In a valve's hand gear, a quarter turn of this sleeve, together with one at the shaft's other end, swings the worm out of a wheel whose teeth it overlaps by 5 mm. The sleeve turns in a 32 mm bore through a 9.5 mm case wall that must stay rainproof; counted outwards from the wall's inner face, a thrust bearing 26 mm across presses on it 4 mm inside with up to 6.7 kN, and the 12 mm worm shaft ends at 8 mm. In mesh, the shaft's axis lies 4.8 mm towards the wheel and 1.3 mm above the bore's axis, and the 550 N that push the teeth apart in normal use must not turn the sleeve back. An 8 mm bail rod lies across it from 12.5 to 20.5 mm, pointing 139 degrees up from the wheel's direction and starting 8 mm from the axis, with an M4 screw at 11.5 mm, and turns it with up to 14 N m; 2,000 a year.

The shaft's bore sits 5 mm off the sleeve's axis, so a quarter turn withdraws the worm by 5 × (cos 15° - cos 105°) = 6.1 mm. The teeth overlap by 5 mm, so 1.1 mm stays clear. With a 4 mm offset it would be 4.9 mm, and they would still touch.

In mesh the offset points 15 degrees away from the wheel's direction. The force that parts the teeth then turns the sleeve with only 550 × 1.3 = 0.7 N m, while friction at a coefficient of 0.1 holds it with 550 × 0.1 × 16 = 0.9 N m.

It is turned from C45 bar and blackened. A 37 mm flange inside the wall takes the worm's thrust, and a snap ring groove outside keeps the sleeve in. The bore is blind, 13.5 mm deep, so rain cannot enter along the shaft; an O-ring seals the outside. Under its groove, 3.4 mm of steel remains beside the bore. A slot 5 mm deep in the end face holds the bail's rod, so the slot carries the turning force and the M4 screw only keeps the rod down.

The part in CadQuery (millimetres):

```python
"""Front eccentric, drawn out of mesh.

The origin is on the sleeve's axis; x points to the wheel, y up and z outwards, with the wall's inner face at z = 36.
In mesh the sleeve stands 90 degrees clockwise from here, seen from outside.
"""

from math import cos, radians, sin
import cadquery as cq

PITCH = {3: 0.5, 4: 0.7, 5: 0.8, 6: 1, 8: 1.25, 10: 1.5}
RUN = 0.05
THROW = 5
MESH_ANGLE = 15
SWING = 90
SHAFT_AT = (THROW * cos(radians(MESH_ANGLE + SWING)), THROW * sin(radians(MESH_ANGLE + SWING)))
ECC_D = 32
ECC_FLANGE = 37
ECC_IN = 32
ECC_SEAT = 36
FRONT_Y = 45.5
ECC_NOSE = 8
SHAFT_D = 12
FRONT_BORE = 13.5
LEVER_D = 8
LEVER_ANGLE = 229
LEVER_START = 8
LEVER_SCREW = 11.5
LEVER_SINK = 5


def polar(r, angle):
    return r * cos(radians(angle)), r * sin(radians(angle))


def tapped(m, at, depth):
    """A blind thread, with three pitches of core hole under it."""
    pitch = PITCH[m]
    thread = cq.Workplane("XY", origin=at).circle(m / 2).extrude(-depth)
    core = cq.Workplane("XY", origin=at).circle((m - pitch) / 2).extrude(-(depth + 3 * pitch))
    return thread.union(core)


def groove(root, at, width):
    return (
        cq.Workplane("XY", origin=(0, 0, at - width / 2))
        .circle(root / 2 + 5)
        .circle(root / 2)
        .extrude(width)
    )


def seal_groove(bore, cord, squeeze=0.2):
    """Root diameter and width of the groove in a shaft for an O-ring."""
    return bore - 2 * cord * (1 - squeeze), round(1.3 * cord, 1)


def eccentric_outline(wall):
    r, end = (ECC_D - RUN) / 2, wall + ECC_NOSE
    return [(0, ECC_IN), (ECC_FLANGE / 2, ECC_IN), (ECC_FLANGE / 2, ECC_SEAT), (r, ECC_SEAT), (r, end - 0.5), (r - 0.5, end), (0, end)]


def eccentric_grooves(wall):
    return [(ECC_SEAT + 5, *seal_groove(ECC_D, 2)), (wall + 1.1, ECC_D - 2, 2.1)]


def lever_slot(end):
    return (
        cq.Workplane("XY")
        .box(16, LEVER_D + 0.1, LEVER_SINK, centered=(True, True, False))
        .edges("|Z")
        .fillet(3)
        .translate((LEVER_START + 5, 0, end - LEVER_SINK))
        .rotate((0, 0, 0), (0, 0, 1), LEVER_ANGLE)
    )


wall = FRONT_Y
depth = FRONT_BORE

end = wall + ECC_NOSE
sleeve = (
    cq.Workplane("XZ")
    .polyline(eccentric_outline(wall))
    .close()
    .revolve(360, (0, 0, 0), (0, 1, 0))
)
for z, root, width in eccentric_grooves(wall):
    sleeve = sleeve.cut(groove(root, z, width))

shaft_bore = cq.Workplane("XY", origin=(*SHAFT_AT, ECC_IN)).circle(SHAFT_D / 2).extrude(depth)
sleeve = (
    sleeve.cut(shaft_bore)
    .cut(lever_slot(end))
    .cut(tapped(4, (*polar(LEVER_SCREW, LEVER_ANGLE), end - LEVER_SINK), 9.5))
)

result = sleeve
```
